- Closes the upper end of a welded steel column and carries a rope sheave. 80 a year.
- Datum: column's middle in x, y to the rear; the walls end at z 3200.
- Walls below, welded to it: front wall 310 wide, y 30 to 45.5, but from y 27.5 in its top 5 mm, where a land is left for the weld; side walls 5 thick, outer faces x ±113, back to y 274. A partition stands at y 191.5 to 196.5.
- A balance weight with wheels fills the shaft, x ±108, y 45.5 to 191.5, and is lowered in from above.
- Two sheave posts, 16 thick, stand at x ±58 from y 8 to 224, each held by M8 at y 19 and 213.
- Ropes pass at y -20 in front.
- Load: 1.8 kN down, at y 50.
- A cap encloses it; keep within x ±160, y -15 to 320.

The weight has to come in from above, so this is a frame, not a lid. Its opening is 218 x 148 mm, 1 mm clear of the shaft's walls all round.

I laser-cut it from 12 mm S235, which welds to the walls and gives each M8 screw 10 mm of thread. The outline is 250 mm wide, so 12 mm stands past each side wall as a ledge for the fillet weld. In front it reaches to y 5. The forward M8 holes at y 19 then pass in front of the front wall and can be tapped right through, and the ropes keep 23 mm of air. The rear holes come out behind the partition.

The 1.8 kN acts at y 50, close behind the front wall, so most of it goes straight down into that wall and little bends the frame.

The part in CadQuery (millimetres):

```python
"""Column top."""

import cadquery as cq

COLUMN_W = 320
COVER_T = 2
STAND = 45  # air gap between column and covers
COLUMN_TOP = 3200
FACE_Y = 30
FACE_T = 15.5
WALL_T = 5
TOP_FRAME = (250, 5, 275)
TOP_T = 12
WALL_X = COLUMN_W / 2 - COVER_T - STAND
SHAFT_Y = FACE_Y + FACE_T
WEIGHT = (200, 130, 440)
WEIGHT_GAP = 8
SHEAVE_W = 92
SPACER_L = 4
SHEAVE_POST = (16, 8, 224, 15)

SHEAVE_POSTS = [s * (SHEAVE_W / 2 + SPACER_L + SHEAVE_POST[0] / 2) for s in (1, -1)]
SHEAVE_M = 8
SHEAVE_FIX = [(x, y) for x in SHEAVE_POSTS for y in (19, 213)]
WEIGHT_Y = SHAFT_Y + WEIGHT_GAP + WEIGHT[1] / 2
PARTITION_Y = 2 * WEIGHT_Y - SHAFT_Y


def rounded_plate(width, y0, y1, r):
    """A plate of the top's thickness, centred on x, with rounded corners."""
    return (
        cq.Workplane("XY", origin=(0, (y0 + y1) / 2, COLUMN_TOP))
        .rect(width, y1 - y0)
        .extrude(TOP_T)
        .edges("|Z")
        .fillet(r)
    )


shaft = rounded_plate(2 * (WALL_X - WALL_T + 1), SHAFT_Y - 1, PARTITION_Y + 1, 6)
top = rounded_plate(*TOP_FRAME, 6).cut(shaft)

# Tapped holes for the sheave posts
holes = (
    cq.Workplane("XY", origin=(0, 0, COLUMN_TOP))
    .pushPoints(SHEAVE_FIX)
    .circle(SHEAVE_M / 2)
    .extrude(TOP_T)
)

result = top.cut(holes)
```
